- Lower half of a table-top air unit's housing; 0.9 kg complete, 9 W of heat, indoors. 20,000 a year.
- Datum: footprint centre at table height; +y faces the user. Millimetres.
- Upper half: 157 square, corner radius 48, meets at z 30. Its screw bosses (±54, ±54) end at z 34 in front, 57 behind. Screws 2.9 x 13.
- Feet: 14 across, 3 high.
- Battery 69 x 19 x 56, at y -56.5.
- Pump in a 32 sleeve, axis along y at x 52, z 24.5. Foam pads 14 x 10 lie under its crank housing at (52, -29) and its head at (25, -29), whose undersides are at z 8.5 and 9.
- Valve pairs 26 x 13 x 30 at (-30, 4) and, turned, (3, -29); bank 73 x 13 x 30 at (-3.5, 26).
- Clamps, screws 2.9 x 9.5: pump (32.7, -6) and (71.3, -6), at z 33; battery (±42, -56.5), valve pairs (-30, -9) and (-10, -29), bank (-6, 13) and (20, 13), all at z 13.5.
- Circuit board at z 45.5, screws at (-49, -41.5), (-12, -41.5), (-44, -8.5), (14, -8.5).
- Hose socket in front, centre z 22.8: flange 69 x 17 x 2, pushed with 25 N. Microswitch pegs 8.3 apart at (28, 58.8).
- On the -x side, z 16.5: rocker 19 x 12.7 at y -12.5, M8 socket at y -32.

The shell carries nearly everything inside, so I give it 3 mm walls and stand every support upright on the floor. It is injection moulded in ABS and draws straight up and down. The long ribs are 1.4 mm at the top and under two thirds of the wall at the root, to limit sink marks. The four posts of the circuit board and the two bosses of the pump clamp are cored along the draw for the same reason: solid below their screw holes, they would be 5.2 and 6.3 mm thick at the root, and the outer pump boss would leave its sink mark on the side wall. Below its screw hole each board post widens to 7 mm, round a 4 mm well that comes from below and ends 1.5 mm under the hole. Its wall is then 1.5 mm, and the posts still clear the nearest valve clamp by 0.7 mm and the pump's head by 1.2 mm. The inner pump boss keeps its width, and a 3 mm well from below leaves it 1.5 mm too. These five wells stay open under the unit. A well under the outer pump boss would break out of the side wall, so its screw hole runs on down to z 9 instead. That leaves about 2 mm round this hole, but still about 5 mm where the boss meets the side wall near z 18, so the first mouldings must be checked there for a sink mark. The pin for this hole is 24 mm long and only about 2 mm thick, so they must also be checked for a hole that leans.

The rear posts reach z 57. Screws through their full height would be over 50 mm long, so each post is hollow from below, with a 7 mm well that ends 3 mm under its top. One 13 mm screw then suits all four corners, and the feet cover the wells.

Rocker and charging socket sit in a recess that runs out at the bottom edge. Its walls are 2 mm. The recess itself needs no slide; one slide forms its two holes. The hose socket's flange drops between two pairs of ribs, and webs tie these to the wall against the push of the plug.

A lip 2 mm high and 1.1 mm thick locates the upper half. Air enters through 17 floor slots and leaves by 12 notches under the seam.

The part in CadQuery (millimetres):

```python
"""Base shell."""

import math
import cadquery as cq

DRAFT = 1


def spot(frame, x=0, y=0, z=0):
    return (frame * cq.Location((x, y, z))).toTuple()[0]


BARB_LENGTH = 7
AIRWAY_D = 1.6
UNIT_W = 157
UNIT_H = 77
CORNER_R = 48
WALL = 3
FOOT_H = 3
SEAM_Z = 30
RIM_W = 134
SLOPE = 12
TOP_Z = UNIT_H - RIM_W / 2 * math.sin(math.radians(SLOPE))
BASE_ROWS = [(FOOT_H, 143), (9, 150), (16, 154), (23, 156.2), (SEAM_Z, UNIT_W)]  # height, width
FLOOR_Z = FOOT_H + WALL
LIP_H, LIP_T, PLAY = 2, 1.1, 0.2
POST_XY, BOSS_D, PILOT_D, BOSS_LENGTH, WELL_D = 54, 6.2, 2.3, 13, 7
POSTS = [(x, y, round(TOP_Z - y * math.tan(math.radians(SLOPE)) - 5 - BOSS_LENGTH)) for x in (-POST_XY, POST_XY) for y in (-POST_XY, POST_XY)]
RIB = 1.4
CRADLE_Z = 9.5
CLAMP_Z = 13.5
BAY_X, BAY_Y, BAY_W, BAY_TOP, BAY_Z, ROCKER_Y, JACK_Y = -73, -20, 40, 25.5, 16.5, -12.5, -32  # recess for switch and charging socket
VENT_ROWS, VENT_SLOT = {-30: range(-44, -20, 4), 44: range(-24, 20, 4)}, (1.8, 18)
SIDE_VENTS, SIDE_VENT_Z = [(side, y) for side in (-1, 1) for y in range(6, 30, 4)], 20
POWER_SCREWS = [(-38, -17), (-1, -17), (-33, 16), (25, 16)]
POWER = cq.Location((-11, -24.5, 45.5))
VALVE_LENGTH, VALVE_W, VALVE_H = 26, 13, 15
LEVELS = (CRADLE_Z + VALVE_H / 2, CRADLE_Z + 1.5 * VALVE_H)
PUMP_AT = (52, -29, sum(LEVELS) / 2)
CRANK = 32
HEAD = 22
SLEEVE_Y = 17
SLEEVE_LENGTH = 36
SLEEVE_D = 32
PUMP_CLAMP = cq.Location(PUMP_AT) * cq.Location((0, SLEEVE_Y + 6, 0))
PUMP_CLAMP_Z = 8.5
PUMP_SCREWS = (-19.3, 19.3)
PUMP_PADS = [(0, -CRANK / 2), (-(CRANK + HEAD) / 2, (1 - CRANK) / 2)]  # along X; height of the face that lies on it
BEND_R, LINK, TEE_HUB = 9, 16, 4
LINE_Y, TEE_X = 4, 3
VALVE_X = TEE_X - TEE_HUB - LINK  # inlet face of the pressure and vacuum valves
VENT_Y = LINE_Y - TEE_HUB - LINK  # inlet face of the intake and exhaust valves
MIXER = (VALVE_X - VALVE_LENGTH - BARB_LENGTH - 1 - BEND_R, 26, LEVELS[0])
BANK_Y = MIXER[1]
BANK_FROM = MIXER[0] + TEE_HUB + LINK
BANK_TO = 33
CLAMPS = [
    cq.Location((-6, BANK_Y, CRADLE_Z)),
    cq.Location((20, BANK_Y, CRADLE_Z)),
    cq.Location((VALVE_X - VALVE_LENGTH / 2, LINE_Y, CRADLE_Z)),
    cq.Location((TEE_X, VENT_Y - VALVE_LENGTH / 2, CRADLE_Z), (0, 0, 1), -90),
]
CLAMP_SCREW_Y = -13
STOP, STOP_Y, STOP_Z = (2, 3.2), 4.6, LEVELS[1] - 2  # end stops either side of the tubes, high enough for the upper valve
PACK, PACK_Y, PACK_Z, PACK_SCREW_X = (69, 19, 56), -56.5, FLOOR_Z + 1, 42
PAD = (14, 10, 1)
PAD_GAP = 2
PORT_Z = 22.8
SOCKET_W, SOCKET_H, SOCKET_DEPTH, SOCKET_FLOOR, FLANGE_W, FLANGE_DROP = 63, 14, 9, 2, 69, 3
SOCKET_Y = UNIT_W / 2 - SOCKET_DEPTH
NOSE_W = 50.4
CHEEK = 2.6
PRONG_X, PRONG_TIP = (CHEEK - NOSE_W) / 2, -5  # keys the plug, and presses the microswitch
MICROSWITCH = (13.3, 6.5, 5.3)
MICROSWITCH_POST_X = 4.15
MICROSWITCH_POST_Y = 4
PRESSED = 9.7
MICROSWITCH_AT = (MICROSWITCH_POST_X - PRONG_X, SOCKET_Y + PRONG_TIP - PRESSED, PORT_Z - MICROSWITCH[2] / 2)


def tapered(origin, width, depth, radius, height, draft=DRAFT):
    """A block with round corners that narrows away from its plane; a negative height goes down."""
    outline = cq.Sketch().rect(width, depth).vertices().fillet(radius)
    plane = cq.Plane(origin, (1, 0, 0), (0, 0, math.copysign(1, height)))
    return cq.Workplane(plane).placeSketch(outline).extrude(abs(height), taper=draft).val()


def post(x, y, z0, z1, d, draft=DRAFT):
    """A round pin that is d across at z1 and grows toward z0."""
    height = abs(z1 - z0)
    return cq.Solid.makeCone(d / 2 + height * math.tan(math.radians(draft)), d / 2, height, cq.Vector(x, y, z0), cq.Vector(0, 0, math.copysign(1, z1 - z0)))


def rib(x, y, length, width, top, root=FLOOR_Z - 0.2):
    """A rib on the base's floor, length by width at its top."""
    return tapered((x, y, top), length, width, 0.3, root - top, -0.6)


def airway(a, b, d=AIRWAY_D):
    along = cq.Vector(*b) - cq.Vector(*a)
    return cq.Solid.makeCylinder(d / 2, along.Length, cq.Vector(*a), along)


def group(shapes):
    return cq.Compound.makeCompound(list(shapes))


def rounded_square(z, width):
    """The unit's plan at any width; all widths share the centres of their corners."""
    square = cq.Workplane("XY", origin=(0, 0, z)).rect(width, width).val()
    return square.fillet2D(CORNER_R - (UNIT_W - width) / 2, square.Vertices())


def lofted(*sections):
    return cq.Workplane(obj=cq.Solid.makeLoft([rounded_square(*section) for section in sections]))


def bay(grow):
    return tapered((BAY_X - 10, BAY_Y, BAY_TOP + grow), 2 * (10 + grow), BAY_W + 2 * grow, 2 + grow, -BAY_TOP - grow, -0.6)


def bay_holes(reach):
    """Cut-outs for the rocker, 19 x 12.7, and the M8 charging socket."""
    return (
        cq.Workplane("YZ", origin=(BAY_X + 2.6, 0, BAY_Z))
        .moveTo(ROCKER_Y, 0)
        .rect(19.2, 12.9)
        .moveTo(JACK_Y, 0)
        .circle(4.1)
        .extrude(-reach)
    )


def socket_notch():
    return tapered((0, UNIT_W / 2, PORT_Z - SOCKET_H / 2 - 0.1), SOCKET_W + 0.3, 14, 0.2, SOCKET_H + LIP_H + 1, -0.6)


def side_vents():
    return group(tapered((side * UNIT_W / 2, y, SIDE_VENT_Z), 10, VENT_SLOT[0], 0.3, SEAM_Z + LIP_H + 1 - SIDE_VENT_Z, -0.6) for side, y in SIDE_VENTS)


room = [(FLOOR_Z, BASE_ROWS[0][1] - 2.2)] + [(z, width - 2 * WALL) for z, width in BASE_ROWS[1:]]
lip = UNIT_W - 2 * WALL
px, py, pz = PUMP_AT
within = lofted(*[(z, width - 1) for z, width in BASE_ROWS], (SEAM_Z + 7, UNIT_W - 1))
hollow = lofted(*room).cut(bay(2))
rim = lofted((SEAM_Z, lip + 2 * LIP_T), (SEAM_Z + LIP_H, lip + 2 * LIP_T - 0.2)).cut(lofted((SEAM_Z, lip + 0.02), (SEAM_Z + LIP_H, lip + 0.1)))
part = (
    lofted(*BASE_ROWS)
    .cut(bay(0))
    .cut(hollow)
    .union(rim)
    .cut(socket_notch())
    .cut(bay_holes(4))
    .cut(side_vents())
)

# Posts for the shell screws
for x, y, z in POSTS:
    part = part.union(post(x, y, FLOOR_Z - 0.2, z, WELL_D + 3.2, 0.6))
    part = part.cut(post(x, y, FOOT_H, z - WALL, WELL_D, 0.6)).cut(post(x, y, z - WALL, z, 3.1))

# Posts for the power board, wider below the screw hole, round a well from below
for x, y, z in (spot(POWER, *screw) for screw in POWER_SCREWS):
    part = part.union(post(x, y, FLOOR_Z - 0.2, z - 8, 7, 0.55)).union(post(x, y, z - 8.2, z, 4.4, 0.55))
    part = part.cut(post(x, y, FOOT_H, z - 9.5, 4, 0.5)).cut(post(x, y, z, z - 8, 1.7, 0.5))

# Pump: two bosses for its clamp, the outer one tied to the wall, two seats for the pads, and a cradle for the sleeve
part = part.union(within.intersect(rib(px + PUMP_SCREWS[1] + 4, spot(PUMP_CLAMP)[1], 6, RIB, SEAM_Z - 1)))
for dx in PUMP_SCREWS:
    x, y, z = spot(PUMP_CLAMP, dx, 0, PUMP_CLAMP_Z)
    part = part.union(within.intersect(post(x, y, FLOOR_Z - 0.2, z, BOSS_D - 0.4, 0.55)))
    if dx < 0:  # the inner boss has a well from below
        part = part.cut(post(x, y, FOOT_H, z - 10, 3, 0.5)).cut(post(x, y, z, z - 8.5, PILOT_D - 0.1, 0.5))
    else:  # a well would break out of the side wall, so the screw hole runs on down to z 9, as wide at the screw as the inner one
        part = part.cut(post(x, y, z, 9, PILOT_D - 0.37, 0.5))
part = part.union(group(rib(px + dx, py, *PAD[:2], pz + dz - PAD_GAP) for dx, dz in PUMP_PADS))
for y in (py + SLEEVE_Y + 6, py + SLEEVE_Y + SLEEVE_LENGTH - 6):
    part = part.union(cq.Workplane(obj=rib(px, y, 24, RIB, 13)).cut(airway((px, y - 2, pz), (px, y + 2, pz), SLEEVE_D)))

# Cradles: the valves lie on two ribs, between cheeks and end stops
for place, length in (
    (CLAMPS[2], VALVE_LENGTH),
    (CLAMPS[3], VALVE_LENGTH),
    (cq.Location(((BANK_FROM + BANK_TO) / 2, BANK_Y, CRADLE_Z)), BANK_TO - BANK_FROM),
):
    floor = place * cq.Location((0, 0, -CRADLE_Z))
    for side in (-1, 1):
        part = part.union(rib(side * (length / 2 - 3), 0, RIB, VALVE_W + 2, CRADLE_Z).moved(floor))
        if length == VALVE_LENGTH:
            part = part.union(group(rib(side * (length / 2 + STOP[0] / 2 + PLAY), flank * STOP_Y, *STOP, STOP_Z).moved(floor) for flank in (-1, 1)))
        else:
            part = part.union(rib(side * (length / 2 + RIB / 2 + PLAY), 0, RIB, 8, CRADLE_Z + 3).moved(floor))
        part = part.union(group(rib(side * (length / 2 - 3), flank * (VALVE_W / 2 + 1.2), RIB + 0.1, 2.1, CRADLE_Z + 3.5).moved(floor) for flank in (-1, 1)))
for x, y in [spot(place, 0, CLAMP_SCREW_Y)[:2] for place in CLAMPS] + [(side * PACK_SCREW_X, PACK_Y) for side in (-1, 1)]:
    part = part.union(post(x, y, FLOOR_Z - 0.2, CLAMP_Z, BOSS_D - 0.4))
    part = part.cut(post(x, y, CLAMP_Z, FLOOR_Z - 0.6, PILOT_D - 0.1, 0.5))

# Battery: two ribs that follow the lowest cell
for x in (-24, 24):
    cell = airway((x - 2, PACK_Y, PACK_Z + PACK[1] / 2), (x + 2, PACK_Y, PACK_Z + PACK[1] / 2), PACK[1])
    part = part.union(cq.Workplane(obj=rib(x, PACK_Y, RIB, PACK[1] + 2, PACK_Z + 6)).cut(cell))

# Hose socket: its flange slides down between two pairs of ribs, which webs tie to the wall; two bosses take the microswitch's posts
for side in (-1, 1):
    x = side * (FLANGE_W / 2 - 0.5)
    part = part.union(group(rib(x, y, 3.6, RIB, PORT_Z + 4) for y in (SOCKET_Y + RIB / 2 + 0.2, SOCKET_Y - SOCKET_FLOOR - RIB / 2 - 0.2)))
    part = part.union(rib(x, SOCKET_Y - SOCKET_FLOOR / 2, 3.2, SOCKET_FLOOR + 2, PORT_Z - SOCKET_H / 2 - FLANGE_DROP))
    part = part.union(within.intersect(rib(side * (FLANGE_W / 2 + 1), SOCKET_Y + 2, 1.2, 14, PORT_Z + 3.5)))
x, y, z = MICROSWITCH_AT
part = part.union(rib(x, y + MICROSWITCH_POST_Y, 2 * MICROSWITCH_POST_X, RIB, z - 1))
for dx in (-MICROSWITCH_POST_X, MICROSWITCH_POST_X):
    part = part.union(post(x + dx, y + MICROSWITCH_POST_Y, FLOOR_Z - 0.2, z, 4.4, 0.6))
    part = part.cut(post(x + dx, y + MICROSWITCH_POST_Y, z, FLOOR_Z, 2.2, 0.5))
part = part.cut(group(tapered((x, y, FOOT_H), *VENT_SLOT, 0.8, WALL) for y, row in VENT_ROWS.items() for x in row))

result = part
```
